Where a smooth 48 mm steel rod leaves a crusher's housing, dust must be kept in. The rod passes a 52 mm hole in a flat steel seat and slides through it by up to 70 mm in a sudden stroke when tramp iron goes by; otherwise it stands still. It is greased by hand. Above the seat 100 mm are free along the rod, and the seat is flat for at least 90 mm round the rod's axis. There is no pressure difference to speak of. The design calls for 600 a year.

With no pressure to hold, a plain rubber ring that grips the rod is enough. The grease settles the rubber: NBR stands mineral grease, where EPDM would swell.

The free bore is 44 mm. On the 48 mm rod it stretches by 9%, which keeps it tight all round and lets it follow a rod that stands slightly off centre. The outside is 78 mm, so a band 13 mm wide lies on the seat beyond the 52 mm hole, enough to glue it down so that a stroke doesn't carry it along.

At 8 mm thick it bridges the 2 mm gap round the rod without being dragged into it. Such a ring is cut from sheet with a simple steel-rule die; a mould would gain nothing.

The part in FreeCAD (millimetres):

```python
"""Rod seal."""

import FreeCAD as App
import Part
from FreeCAD import Vector

ROD_SEAL = (78, 8, 44)  # outside, thickness, free bore


def disc(d, thickness, bore):
    body = Part.makeCylinder(d / 2, thickness)
    return body.cut(Part.makeCylinder(bore / 2, thickness + 2, Vector(0, 0, -1)))


result = disc(*ROD_SEAL)
Part.show(result)
```
